One jaw of an electric gripper needs a finger that presses parts up to 2 kg against a second finger opposite. The jaw's end face is 16 × 12 mm, with two M3 threads, 7 mm deep, 4 mm each side of its centre along the direction of travel. Grip comes from two rubber pads, 10.3 mm across and 2 mm thick, centred 14 and 26 mm above the jaw, whose faces must stand 11 mm inward of the jaw's centre. The jaw pushes with 70 N, at most 140. Machine shops and labs will use it, dry or with a trace of oil, and we need 1,500 fingers a year.

Strength isn't the problem here. At 140 N on the pads' mean height of 20 mm, the root carries 2.8 N m, and its section of about 23 × 16 mm sees roughly 2 MPa. I choose 6061-T6 because it mills quickly and oil doesn't harm it.

The finger is one profile, 16 mm wide and 35 mm high, milled from a block. Its back leans inward toward the tip, where less depth is needed.

Screw heads must not stand in the way of parts, so both screws drop down 6 mm counterbores from the top and clamp on the last 6 mm of metal. An M3 × 12 then has 6 mm of thread in the jaw.

The pads sit in round pockets, 10 mm across and 1.5 mm deep. The rubber is 0.3 mm larger and holds itself, and 0.5 mm stands proud to grip. A worn pad can be prised out and replaced.

The model, in CadQuery:

```python
"""Metal finger."""

import math
import cadquery as cq

CLEAR = {3: 3.4, 4: 4.5, 5: 5.5, 6: 6.6, 8: 9, 12: 13.5}
SINK = {3: 6, 4: 8, 5: 9.5, 6: 11, 8: 15}  # counterbores


def polar(radius, angle, centre=(0, 0)):
    return centre[0] + radius * math.cos(math.radians(angle)), centre[1] + radius * math.sin(math.radians(angle))


JAW_AT = 23
JAW_HOLES = [(-4, 0), (4, 0)]
FINGER_GAP, FINGER_W, FINGER_SEAT = 24, 16, 6
GRIP = FINGER_GAP / 2 - JAW_AT  # the gripping face, from the middle of the jaw
FINGER_PAD, FINGER_PADS, FINGER_FACE = (10, 2), [(0, 14), (0, 26)], GRIP + 0.5  # two rubber pads lie sunk in each finger
METAL_FINGER = [(FINGER_FACE + 1, 1, 1), (12, 1, 1), (6, 32, 3), (FINGER_FACE + 2, 33, 2)]


def arcs_of(arcs):
    """Start, middle and end of each arc of an outline."""
    normals = [math.degrees(math.atan2(b[1] - a[1], b[0] - a[0]) - math.acos((a[2] - b[2]) / math.dist(a[:2], b[:2])))
               for a, b in zip(arcs, arcs[1:] + arcs[:1])]
    found = []
    for (u, v, r), enter, leave in zip(arcs, normals[-1:] + normals, normals):
        sweep = (leave - enter) % 360
        found.append([polar(r, enter + sweep * t, (u, v)) for t in (0, 0.5, 1)])
    return found


def outline(arcs):
    """The sketch of an outline."""
    bends = arcs_of(arcs)
    sketch = cq.Workplane("XZ").moveTo(*bends[-1][2])
    for start, middle, end in bends:
        sketch = sketch.lineTo(*start).threePointArc(middle, end)
    return sketch.close()


shape = METAL_FINGER
top = max(v + r for _, v, r in shape[-2:])

pad_seats = (
    cq.Workplane("YZ", origin=(FINGER_FACE, 0, 0))
    .pushPoints(FINGER_PADS)
    .circle(FINGER_PAD[0] / 2)
    .extrude(GRIP + FINGER_PAD[1] - FINGER_FACE)
)

result = (
    outline(shape)
    .extrude(FINGER_W / 2, both=True)
    .copyWorkplane(cq.Workplane("XY", origin=(0, 0, top)))
    .pushPoints(JAW_HOLES)
    .cboreHole(CLEAR[3], SINK[3], top - FINGER_SEAT)
    .cut(pad_seats)
)
```
